A toy robot's single eye glows red. Its lamp is a standard 3 mm LED, and this part covers it and spreads the light.

Take distances forward from the head's seam, on the eye's axis. The LED has a rim 3.8 mm across whose front face is at 4.8; its domed body reaches 4.2 further. The face shell has a wall from 7.4 to 8.8 with a round hole of 5.2. Outside lies a decorative ring with the same bore, up to 10.7 high. The eye should show just in front of the ring, but no further than 12.5.

The part goes in from behind before the head is closed. After that, a blade in the rear shell stops the lamp from moving back.

Children will poke at it and try to pick it out: allow for 90 N outward. It must not crack into sharp pieces. 200,000 a year.

To resist picking, the lens is held by shape and needs no cement. A flange of 6.8 mm sits behind the 5.2 hole. Their overlap is about 15 mm², so 90 N outward gives 6 MPa.

It is moulded in clear polycarbonate. Acrylic is as clear but breaks into sharp pieces when struck.

The back has a 3.1 mm seat for the LED, 4.3 deep, so the lamp centres itself. The lens's back face stands at 4.8 on the lamp's rim. An inward push therefore goes through the rim to the blade behind it. About 2 mm of plastic remains in front of the lamp.

The front part is 5.1 across and narrows to 5.0, which gives draft and lets it enter the hole. It ends at 11.2 in a shallow crown with a rounded edge, just proud of the ring. The gate is on the flange, where the face shell hides its mark.

The model, in CadQuery:

```python
"""Lens. Along +z from the head's seam: lamp seat, flange behind the face, dome."""

import cadquery as cq

PLAY, GAP = 0.1, 0.2  # for the tapers and the room in front of the lamp; the crown's height
HEAD_WALL = 1.4
EYE_FLOOR = 8.8
LENS_D = 5.1
LENS_FRONT = 11
LENS_FLANGE_D, LENS_BACK = 6.8, 4.8
LED_L = 4.2
LED_SEAT_D = 3.1

face = EYE_FLOOR - HEAD_WALL
rim = (LENS_D / 2 - PLAY / 2, LENS_FRONT)
seat_end = (LED_SEAT_D / 2 - PLAY / 2, LENS_BACK + LED_L + PLAY)

outline = (
    cq.Sketch()
    .polygon([
        (LED_SEAT_D / 2, LENS_BACK),
        (LENS_FLANGE_D / 2 - PLAY, LENS_BACK),
        (LENS_FLANGE_D / 2, face),
        (LENS_D / 2, face),
        rim,
        (0, LENS_FRONT + GAP),
        (0, LENS_BACK + LED_L + PLAY),
        seat_end,
        (LED_SEAT_D / 2, LENS_BACK),
    ])
    .vertices(cq.selectors.NearestToPointSelector((*rim, 0)))
    .fillet(1)
    .reset()
    .vertices(cq.selectors.NearestToPointSelector((*seat_end, 0)))
    .fillet(1.3)
    .reset()
)

result = cq.Workplane("XZ").placeSketch(outline).revolve(360, (0, 0, 0), (0, 1, 0))
```
